Eight of these stand in each inspection robot (320 a year) and hold the camera head's seat and the deck's 6 mm spacer sleeves 91 mm above a 3 mm sheet-metal wing; seat, deck and wing have 5.5 mm holes on the posts' axes. Four of them share a 10 kg head whose centre of mass is 200 mm above their tops, on a 276 × 116 mm pattern, under 2 g down and 1 g sideways: about 136 N of thrust and 25 N across the top of each. Those four also pass through 21 mm holes in a rubber-mounted tray that must be free to shift by 2 mm. Two of the other four stand beside this tray, with their axes 10 mm outside its side edges.

The post has to be stiff, square at its ends and quick to make. I take 16 mm bright bar in 6061-T6, faced to 91 mm, chamfered 0.5 mm and tapped M5 × 14 deep at both ends. The outside needs no cut.

Sideways load bends the foot by 25 N × 91 mm = 2.3 N m. On a 16 mm section that is about 6 MPa, so strength doesn't set the diameter; the joint does. The chamfer leaves a foot 15 mm across, and an M5 screw clamping with about 3 kN holds it down against 3 kN × 7.5 mm = 22.5 N m.

A thicker post would crowd the tray: 16 mm in a 21 mm hole leaves 2.5 mm all round, and the two posts beside its edges leave 10 − 8 = 2 mm, just what it needs. Both ends are alike, so it can't be fitted upside down.

The part in FreeCAD (millimetres):

```python
"""Post."""

import FreeCAD as App
import Part
from FreeCAD import Vector

WING_Z = 320
FRAME_T = 3
POST_D = 16
SHELL_TOP = 418
SHELL_WALL = 4
PITCH = {2.5: 0.45, 3: 0.5, 4: 0.7, 5: 0.8, 6: 1, 8: 1.25, 12: 1.75}
LEAD_IN = 0.5
WING_TOP = WING_Z + FRAME_T
POST_TOP = SHELL_TOP - SHELL_WALL
DOWN = Vector(0, 0, -1)
UP = Vector(0, 0, 1)


def top(z):
    return Vector(0, 0, z), DOWN


def under(z):
    return Vector(0, 0, z), UP


def drill(shape, places, d, depth):
    return shape.cut([Part.makeCylinder(d / 2, depth, point, way) for point, way in places])


def tap(shape, places, d, depth):
    """A blind thread, drilled three pitches deeper."""
    shape = drill(shape, places, d, depth)
    return drill(shape, places, core(d), depth + 3 * PITCH[d])


def core(d):
    return round(d - PITCH[d] + 0.001, 2 if d < 3 else 1)


def make_post(length=POST_TOP - WING_TOP):
    post = Part.makeCylinder(POST_D / 2, length)
    rims = [e for e in post.Edges if isinstance(e.Curve, Part.Circle)]
    post = post.makeChamfer(LEAD_IN, rims)
    return tap(post, [under(0), top(length)], 5, 14)


result = make_post()
Part.show(result)
```
